A crane's 7 mm steel rope turns down over two wheels in the boom head, and we need that wheel. It runs on two sealed ball bearings, 25 x 62 x 17 mm, on a fixed 25 mm pin between cheeks that are 92 mm apart; loose spacers fill what is left beside the bearings. Rods that keep the rope in its groove stand with their near sides 84 mm from the pin's axis, and the gap to them must be too small for the rope. The rope should bend over at least 20 times its own diameter. It pulls with 9.9 kN, and at the steepest boom angle it loads the wheel with 17 kN. Outdoor use, 120 wheels a year.

Twenty rope diameters are 140 mm; the wheel has 144 mm at the rope's centre. At 120 a year it is turned from C45 bar, which needs no pattern and resists the rope better than mild steel, and is then zinc plated.

The groove has a radius of 3.75 mm, slightly more than the rope's 3.5, so that it supports the rope without pinching it. Its flanks open at 45° in all, so a rope that comes in at a slant doesn't scrape. The rim is 164 mm across, which leaves 2 mm to the keeper rods, too little for a 7 mm rope.

Each side has a bearing seat of 62 mm N7, 17 mm deep, and a 6 mm shoulder between them sets the bearings apart. The wheel is thus 40 mm wide, flush with the bearings, and the spacers bear on the inner rings alone. The 17 kN is split between two bearings.

The part in OpenSCAD (millimetres):

```openscad
// Sheave. Two bearings sit against the shoulder in its bore, and the spacers keep them there.

$fn = 240;

ROPE_D = 7;
SHEAVE_R = 72;

// for two 6305
SHEAVE_BORE = 62;
SHEAVE_WEB = 3;
BEARING_W = 17;
GROOVE_R = 3.75;
GROOVE_ANGLE = 22.5;
SHEAVE_SIDE = SHEAVE_WEB + BEARING_W;

SHEAVE_SEAT = (SHEAVE_BORE - 0.03) / 2;  // the seats are N7
SHEAVE_RIM = SHEAVE_R + 10;
SHEAVE_ROOT = SHEAVE_R - ROPE_D / 2;
GROOVE_APEX = SHEAVE_ROOT + GROOVE_R - GROOVE_R / sin(GROOVE_ANGLE);

SHEAVE_HALF = [
    [27, SHEAVE_WEB],
    [SHEAVE_SEAT, SHEAVE_WEB],
    [SHEAVE_SEAT, SHEAVE_SIDE - 0.5],
    [SHEAVE_SEAT + 0.5, SHEAVE_SIDE],
    [SHEAVE_RIM - 1, SHEAVE_SIDE],
    [SHEAVE_RIM, SHEAVE_SIDE - 1],
    [SHEAVE_RIM, (SHEAVE_RIM - GROOVE_APEX) * tan(GROOVE_ANGLE)]
];

// The round bottom of the groove, from one flank to the other.
GROOVE_STEPS = 32;
GROOVE_ARC = [
    for (i = [0 : GROOVE_STEPS])
        let (a = 90 + GROOVE_ANGLE + i * (180 - 2 * GROOVE_ANGLE) / GROOVE_STEPS)
        [SHEAVE_ROOT + GROOVE_R + GROOVE_R * cos(a), GROOVE_R * sin(a)]
];

// (radius, z) corners
profile = concat(
    SHEAVE_HALF,
    GROOVE_ARC,
    [for (i = [len(SHEAVE_HALF) - 1 : -1 : 0]) [SHEAVE_HALF[i][0], -SHEAVE_HALF[i][1]]]
);

module sheave() {
    rotate_extrude()
        polygon(profile);
}

sheave();
```
